A rover's electronics cabin needs its floor and lower end walls, 300 a year.

Datum: centre of the underside; x toward the tail.

- Two T-slot rails at y ±115 carry it, with M5 nuts free to slide. Keys reach in through side windows within x ±115.
- Side walls meet the floor at y ±148 as far as x ±106. From there their corner facets run in to y ±113 at x ±145 on the floor, and to y ±110 at z 60. The ends must reach out to x ±177 at z 60, where the roof's end walls, which lean in at 25° toward the top, hang outside down to z 65.
- Fan: 50 mm square with a 47 mm bore, M4 on a 40 mm square, at x -111, y -48.
- Supply lead: grommet for a 12 mm hole at x -99, y 0.
- Shelf feet: M4 at x ±55, y ±86.
- Lead clip: M4 at x -59, y 55.
- Boxes, M3: x -45, y 25 and -61; x -112, y 86 and 18; x 40, y ±36.
- USB hub: on the rear end wall, M3 116 apart, spare ports usable from outside.

Total load 100 N. Dripping water; no finger-sized openings.

Floor and both end walls are folded from one 2 mm sheet of 5052-H32, which welds well to the side walls and is then powder coated. The end walls lean outward from x ±145 to ±177. Each ends in a return that rises to z 75, so the roof laps it by 10 mm and water runs off outside.

All air openings face down or lie under the overhang, out of the drips. Seven 4 mm slots lie within the fan's round bore, about 990 mm² in all. Ten slots in the rear wall give about 1,400 mm², so the outlet doesn't choke the fan. Between them a 16 x 78 window shows the hub's spare ports, and the hub itself fills it from behind.

Four 5.5 mm holes at x ±80 take the rail screws, within reach of the windows. The equipment screws into clinch nuts pressed into the sheet, so nobody needs a spanner under the floor.

Four of the inlet slots stop short of the bore's edge to clear the fan's nuts: the two 13 mm off the fan's middle are 32 mm long, and the two outermost 26 mm. That leaves at least 7.0 mm from hole centre to the nearest edge. At the bore's full width, 39 and 27 mm, they would leave only 5.4 mm, where an M4 clinch nut needs about 7 mm or it bulges the web as it is pressed in.

The model, in build123d:

```python
"""Cabin floor. Floor and the two undercut end walls, each with a return under the roof. Air comes in under the fan and leaves under the rear overhang, out of the rain."""

import math
from build123d import *

CORNERS = [(-1, -1), (-1, 1), (1, -1), (1, 1)]
SIDES = (-1, 1)
CLEAR = {3: 3.4, 4: 4.5, 5: 5.5, 8: 9}
CLINCH = {3: (4.2, 6.3, 1.5), 4: (5.4, 7.9, 2), 5: (6.4, 8.7, 2)}  # shank, body, height
GROMMET_HOLE = 12
CLIP_REACH = 11
SHEET, BEND_R = 2, 2
WELL_X = -113
RAIL_Y = 115
CABIN_X = -14
CABIN_Y = 148
CABIN_LEAN = 7
CABIN_SLOPE = 25
CABIN_FOOT_X, CABIN_SIDE_FOOT_X, CABIN_CHIN = 145, 106, (177, 110, 60)
CABIN_KNEE_Z = 92
CABIN_RETURN_Z = 75
FLOOR_SCREWS = [(a * 80, b * RAIL_Y) for a, b in CORNERS]  # a key reaches them through the side windows
SHELF_Z = 84
SHELF_SCREWS = [(a * 55, b * 86) for a, b in CORNERS]
UNITS = {"Router": (64, 100, 24), "Converter": (74, 74, 32), "CAN adapter": (30, 56, 18), "USB hub": (40, 104, 22), "Lidar box": (44, 60, 24)}
UNITS_AT = {"Router": (57, 0, SHELF_Z), "Converter": (-45, -18, SHEET), "CAN adapter": (-112, 52, SHEET), "Lidar box": (40, 0, SHEET)}
HUB_WINDOW, CLIP_AT = (16, 78), (-59, 44)
UNIT_EAR = 6
FAN_AT = (-111, -48)
FAN_PITCH = 40
FAN_BORE = 47.2
VENT_W, VENT_PITCH, VENT_L, VENT_Y, INLET_SLOTS, OUTLET_SLOTS = 4, 6.5, 36, 82, 7, 5
SHORT_INLETS = {13: 32, 19.5: 26}  # lengths by distance from the fan's middle; they stay 7 mm from the centres of its clinch nuts
AHEAD = (-1, 0, 0)


def tan(degrees):
    return math.tan(math.radians(degrees))


def flip(point, x=1, y=1):
    """The point, mirrored to that end and side."""
    point = Vector(point)
    return Vector(point.X * x, point.Y * y, point.Z)


def clipped(points, origin, way):
    """The polygon without what lies beyond origin along way."""
    kept = []
    for a, b in zip(points, points[1:] + points[:1]):
        over_a, over_b = round((a - origin).dot(way), 7), round((b - origin).dot(way), 7)
        if over_a <= 0:
            kept.append(a)
        if over_a * over_b < 0:
            kept.append(a + (b - a) * (over_a / (over_a - over_b)))
    return kept


def outward(points, a, b):
    """The way out of a flat polygon across the line from a to b."""
    way, edge = a - sum(points, Vector()) / len(points), (b - a).normalized()
    return (way - edge * way.dot(edge)).normalized()


def seamed(points, gaps):
    """The polygon with the numbered edges set back by their gaps."""
    kept = points
    for k, gap in gaps.items():
        way = outward(points, points[k], points[(k + 1) % len(points)])
        kept = clipped(kept, points[k] - way * gap, way)
    return kept


def folded(base, normal, flanges, thickness=SHEET, radius=BEND_R, relief=0.5):
    """Bent sheet from the sharp corners of one skin; the metal lies behind the base's normal.
    A flange is (number of the panel it hangs on, corners), and its first two corners lie on the fold."""
    panels, normals, folds = [[Vector(p) for p in base]], [Vector(normal).normalized()], []
    for parent, corners in flanges:
        corners = [Vector(p) for p in corners]
        a, b, n = corners[0], corners[1], normals[parent]
        out, on = outward(panels[parent], a, b), -outward(corners, a, b)
        angle = math.atan2(-on.dot(n), on.dot(out))
        skin_r = radius + thickness if angle > 0 else -radius
        setback = skin_r * math.tan(angle / 2)
        panels[parent] = clipped(panels[parent], a - out * setback, out)
        panels.append(clipped(corners, a + on * setback, -on))
        normals.append(n * math.cos(angle) + out * math.sin(angle))
        folds.append((parent, a - out * setback, out, a + on * setback, on, angle, skin_r))
    with BuildPart() as sheet:
        extrude(Face(Wire.make_polygon(panels[0])), thickness, dir=-normals[0])
        for child, (parent, start, out, end, on, angle, skin_r) in enumerate(folds, 1):
            n = normals[parent]
            line = n.cross(out)
            spans = [[(p - at).dot(line) for p in panels[k] if abs((p - at).dot(way)) < 1e-5] for k, at, way in ((parent, start, out), (child, end, on))]
            a, b = start + line * (max(map(min, spans)) + relief), start + line * (min(map(max, spans)) - relief)
            section = Face(Wire.make_polygon([a, b, b - n * thickness, a - n * thickness]))
            add(Solid.revolve(section, abs(math.degrees(angle)), Axis(start - n * skin_r, line * math.copysign(1, angle))))
            extrude(Face(Wire.make_polygon(panels[child])), thickness, dir=-normals[child])
    return sheet.part


def facet(a, b, c, way):
    """The plane through three corners that looks along way."""
    normal = (Vector(b) - Vector(a)).cross(Vector(c) - Vector(a))
    return Plane(a, z_dir=normal if normal.dot(Vector(way)) > 0 else -normal)


def height_on(plane, x, z):
    """The point of a plane at that x and z."""
    o, n = plane.origin, plane.z_dir
    return Vector(x, o.Y - (n.X * (x - o.X) + n.Z * (z - o.Z)) / n.Y, z)


CABIN_SIDE = Plane((0, CABIN_Y, 0), x_dir=(-1, 0, 0), z_dir=(0, 1, tan(CABIN_LEAN)))


def slope_x(z):
    return CABIN_CHIN[0] - (z - CABIN_CHIN[2]) * tan(CABIN_SLOPE)


def on_side(x, z):
    return height_on(CABIN_SIDE, x, z)


CAB_KNEE = on_side(slope_x(CABIN_KNEE_Z), CABIN_KNEE_Z)
CAB_HEEL, CAB_CHIN = on_side(CABIN_SIDE_FOOT_X, 0), Vector(CABIN_CHIN)
CAB_FOOT = height_on(facet(CAB_KNEE, CAB_HEEL, CAB_CHIN, (0, 1, 0)), CABIN_FOOT_X, 0)
CABIN_CABLE_X, CLIP_SCREW = WELL_X - CABIN_X, (CLIP_AT[0], CLIP_AT[1] + CLIP_REACH)
UNDERCUT = Plane(flip(CAB_FOOT + CAB_CHIN, y=0) / 2, x_dir=flip(CAB_CHIN - CAB_FOOT, y=0), z_dir=facet(CAB_FOOT, CAB_CHIN, flip(CAB_CHIN, y=-1), AHEAD).z_dir)  # the cabin's rear overhang, looking in
UNIT_PLACES = {**{name: Pos(point) for name, point in UNITS_AT.items()}, "USB hub": UNDERCUT.offset(SHEET).location}


def unit_screws(*names):
    """The places of the screws in the ears of the cabin's boxes."""
    return [UNIT_PLACES[name] * Pos(0, s * (UNITS[name][1] / 2 + UNIT_EAR)) for name in names for s in SIDES]


FLOOR_UNITS = ("Converter", "CAN adapter", "Lidar box", "USB hub")
FAN_HOLES = [(a * FAN_PITCH / 2, b * FAN_PITCH / 2) for a, b in CORNERS]
FAN_SCREWS = [(FAN_AT[0] + x, FAN_AT[1] + y) for x, y in FAN_HOLES]

half = [flip(CAB_HEEL, y=-1), flip(CAB_FOOT, y=-1), CAB_FOOT, CAB_HEEL]
floor = seamed(half + [flip(p, -1) for p in reversed(half)], {k: 2.3 for k in (0, 2, 3, 4, 6, 7)})
top = Vector(slope_x(CABIN_RETURN_Z), CAB_CHIN.Y - 2, CABIN_RETURN_Z)
flanges = []
for end in SIDES:
    flanges.append((0, seamed([flip(CAB_FOOT, end, -1), flip(CAB_FOOT, end), flip(CAB_CHIN, end), flip(CAB_CHIN, end, -1)], {1: 1.1, 3: 1.1})))
    chin = CAB_CHIN - Vector(0, 2, 0)
    flanges.append((len(flanges), [flip(chin, end, -1), flip(chin, end), flip(top, end), flip(top, end, -1)]))
with BuildPart() as cabin_floor:
    add(folded(floor, (0, 0, -1), flanges))
    for places, d in ((FLOOR_SCREWS, CLEAR[5]), (SHELF_SCREWS + FAN_SCREWS + [CLIP_SCREW], CLINCH[4][0]), (unit_screws(*FLOOR_UNITS), CLINCH[3][0]), ([(CABIN_CABLE_X, 0)], GROMMET_HOLE)):
        with Locations(*places):
            Hole(d / 2, 2 * SHEET)
    with BuildSketch():
        for y in (VENT_PITCH * (k - INLET_SLOTS // 2) for k in range(INLET_SLOTS)):
            with Locations((FAN_AT[0], FAN_AT[1] + y)):
                SlotOverall(SHORT_INLETS.get(abs(y), round(math.sqrt(FAN_BORE ** 2 - 4 * y ** 2))), VENT_W)
    with BuildSketch(UNDERCUT):
        RectangleRounded(*HUB_WINDOW, 3)  # the hub's spare sockets take radio sticks here
        with Locations(*((0, s * VENT_Y) for s in SIDES)), GridLocations(1, VENT_PITCH, 1, OUTLET_SLOTS):
            SlotOverall(VENT_L, VENT_W)
    extrude(amount=SHEET, mode=Mode.SUBTRACT)

result = cabin_floor.part
```
